A small air cylinder works the wafer lift of our prealigner. It lies along the underside of the machine's plate and is held only by its threaded nose. Design the bracket between the two, for 300 machines a year.

Datum: the plate's face and the middle of the bolt line, x along the cylinder, y along the bolt line.

- Plate: clearance holes for M4 at y = ±13.9 mm, screwed from the far side, the screws standing 13 mm out; 2 mm dowels at y = ±9.2 mm, standing 4 mm out.
- Cylinder: axis 11 mm from the plate, shoulder at x = 3.25 mm, nose 3/8-24 UNF and 7.9 mm long, pointing to -x.
- The finger on its rod comes back as far as x = -7.75 mm.
- A washer on the plate begins at y = 18.8 mm.

Air at 0.6 MPa on 41.6 mm² draws the rod in with 25 N at most, less the cylinder's own spring. The rod's end floats only 0.3 mm each way in the finger, so the cylinder must lie true.

The rod's 0.3 mm of float is all there is for errors, so the bracket is placed by the plate's two dowels and the screws only clamp. Its dowel holes are 2.05 mm wide and 4.5 mm deep.

It is a plain block, 6.5 x 34 x 17.5 mm, milled from 6061 bar and anodised. The nose screws into it 11 mm above the foot until the cylinder's shoulder meets the face. At 6.5 mm thick it leaves 1.4 mm of the nose standing out, where a bead of epoxy can lock the thread, and 4.5 mm between its face and the finger.

The M4 threads run up through the block from its foot, so no flange is needed. The 34 mm length holds both screws and stops 1.8 mm short of the washer.

The pull tries to tip the block over the edge of its foot: 25 N x 11 mm / 3.25 mm = 85 N, or about 42 N for each screw, which is little for M4.

The model, in CadQuery:

```python
"""Cylinder bracket."""

import cadquery as cq

DOWEL_SEAT = 4
DOWEL_HOLE_D = 2.05
CYLINDER_Z = 11
NOSE_D = 9.525
BRACKET = (6.5, 34, 17.5)
BRACKET_HOLES = (-13.9, 13.9)
BRACKET_DOWELS = (-9.2, 9.2)

bracket = (
    cq.Workplane("XY")
    .box(*BRACKET, centered=(True, True, False))
    .faces(">X")
    .workplane(origin=(0, 0, CYLINDER_Z))
    .hole(NOSE_D)  # 3/8-24 UNF
    .faces(">Z")
    .workplane(origin=(0, 0, 0))
    .pushPoints([(0, y) for y in BRACKET_HOLES])
    .cskHole(4, 4.6, 90)
    .faces("<Z")
    .workplane(origin=(0, 0, 0))
    .pushPoints([(0, y) for y in BRACKET_DOWELS])
    .hole(DOWEL_HOLE_D, DOWEL_SEAT + 0.5)
)

result = bracket
```
